A table robot that weighs 15 kg loaded runs on two driven wheels, and this is the core inside each tyre: 5,000 a year. The polyurethane tyre is 72 mm across and 22 wide and must not creep round or slide off at 1.8 Nm and 107 N. From the wheel's mid-plane, the 10 mm drive shaft comes from inboard past a 14 mm sleeve that ends 5.5 mm short of it, carries a 3 x 3 x 8 mm key, and stops 5 mm beyond it with an M4 thread for a screw and a 16 x 4 mm washer.

The wheel has to run true on its shaft, so I turn the hub from 6061 bar in one piece. The web is 11 mm thick, from the sleeve's face to a washer seat 5.5 mm outboard. The shaft ends half a millimetre short of that seat, so the screw clamps the hub and not the shaft.

The washer sits in a round recess 3 mm deep. The outer face is dished 2.5 mm inside a narrow rim, and the back is hollowed to 42 mm diameter, which takes out metal that carries little.

For the tyre, a ridge 60 mm across and 13 wide stands up from the 50 mm body. The polyurethane is moulded over it and wraps both flanks, so it can't slide off sideways. At 30 mm radius 1.8 Nm is only 60 N round the ridge. But polyurethane hardly bonds to bare aluminium, so on a smooth ridge only its shrinkage would hold the tyre from creeping round, and that grip slackens. I therefore mill six notches, 4 mm wide and 3 mm deep, across the ridge's full width, and the polyurethane fills them as it is moulded: their walls, 3 x 13 mm each, take the torque at about 0.3 MPa. I ask the tyre's designer to draw the six lugs to match. The keyway is broached right through; the key's straight 5 mm bears about 60 MPa.

The model, in FreeCAD:

```python
"""Wheel hub."""

import FreeCAD as App
import Part
from FreeCAD import Vector

TYRE_W = 22
HUB_R, HUB_RIM, HUB_DISH = 25, 2.5, 2.5
HUB_SINK, HUB_WEB, HUB_RECESS_R, RIDGE_R, RIDGE_W = 3, 11, 21, 30, 13
NOTCHES, NOTCH_W, NOTCH_DEPTH = 6, 4, 3  # across the ridge: the tyre fills them, and can't creep round
WHEEL_BEARING = (10, 26, 8)  # 6000
KEY_DEPTH = {3: (1.8, 1.4), 4: (2.5, 1.8)}  # DIN 6885: in the shaft, in the hub
END_WASHER_D = 16


def turned(outline):
    """A body turned about z from its half outline (r, z)."""
    points = [Vector(r, 0, z) for r, z in outline]
    face = Part.Face(Part.makePolygon(points + points[:1]))
    return face.revolve(Vector(0, 0, 0), Vector(0, 0, 1), 360)


def keyway(bore, key):
    """A hub's keyway, right through."""
    return Part.makeBox(bore / 2 + KEY_DEPTH[key][1], key, 100, Vector(0, -key / 2, -50))


HUB_FACE = TYRE_W / 2 - HUB_DISH
HUB_SEAT = HUB_FACE - HUB_SINK


def hub_outline():
    """From the outer end of the bore over the washer's seat, the dished face, the ridge under the tyre and the recess at the back."""
    r, face, back, rim, sunk = WHEEL_BEARING[0] / 2, TYRE_W / 2, HUB_SEAT - HUB_WEB, HUB_R - HUB_RIM, END_WASHER_D / 2 + 0.3
    return [(r, HUB_SEAT - 0.3), (r + 0.3, HUB_SEAT), (sunk, HUB_SEAT), (sunk, HUB_FACE), (rim - 1, face - 1), (rim, face), (HUB_R, face), (HUB_R, RIDGE_W / 2), (RIDGE_R, RIDGE_W / 2),
            (RIDGE_R, -RIDGE_W / 2), (HUB_R, -RIDGE_W / 2), (HUB_R, -face), (HUB_RECESS_R + 0.5, -face), (HUB_RECESS_R, 0.5 - face), (HUB_RECESS_R, back - 1),
            (HUB_RECESS_R - 1, back), (r + 0.5, back), (r, back + 0.5)]


hub = turned(hub_outline())
notch = Part.makeBox(2 * NOTCH_DEPTH, NOTCH_W, RIDGE_W + 1, Vector(RIDGE_R - NOTCH_DEPTH, -NOTCH_W / 2, -(RIDGE_W + 1) / 2))
notches = [notch.rotated(Vector(0, 0, 0), Vector(0, 0, 1), i * 360 / NOTCHES) for i in range(NOTCHES)]
hub = hub.cut(notches)
hub = hub.cut(keyway(WHEEL_BEARING[0], 3)).removeSplitter()

result = hub
Part.show(result)
```
